- Rolls under load at the sliding end of a flat scissor lift.
- Axis to track: 13 mm. The tracks are flat steel plates, some of them S355.
- It turns on a bought bush, 17 mm outside and 12 long, pressed in; the bush's flange is 23 mm across.
- Lane between neighbouring parts: 13.7 mm wide at its narrowest; the bush's flange, 1 mm thick, runs in it too.
- Load: 1.2 kN with a centred payload, 1.8 kN with it 100 mm to one side, rolling slowly over some 140 mm, many times a day.
- Dust gets in, and nobody will grease the track.
- 16 in each machine, so 16,000 a year.

A small roller on a flat plate is a question of contact pressure. The ring is 25.96 mm in diameter and 12 wide, with 11 mm of tread between its chamfers. Under 1.2 kN the pressure is 0.418 × √(1,200 × 210,000/(11 × 13)) = 555 MPa. S355 first yields under the surface at about 1.67 × 355 = 590, so the margin is thin and the full lane width is needed. With the payload 100 mm to one side, 1.8 kN give 680 MPa, and an S355 track does yield a little under its surface. Rolled over again and again, it settles as long as the pressure stays below about 2 × 355 = 710, so nothing is left for a load that sits further out.

The roller itself must not wear or flatten. It is turned from 100Cr6, hardened to 60 HRC, and ground on tread and bore. Grinding the bore gives the pressed bush a true seat, so that it keeps its running clearance.

The wall between bush and tread is 4.5 mm. Chamfers of 0.5 mm lead the bush in from either side and keep sharp edges off the track. Both faces are alike, so the ring cannot be fitted the wrong way round.

The model, in CadQuery:

```python
"""Scissor roller."""

import cadquery as cq

ARM_T = 12
ROLLER_D = 26
PIN_SEAT = 17
LEAD_IN = 0.5
RUNNING = 0.04


def sleeve(outer, bore, length, lead_in=LEAD_IN):
    return (
        cq.Workplane("XY")
        .circle(outer / 2)
        .circle(bore / 2)
        .extrude(length)
        .faces("<Z or >Z")
        .edges()
        .chamfer(lead_in)
    )


result = sleeve(ROLLER_D - RUNNING, PIN_SEAT, ARM_T)
```
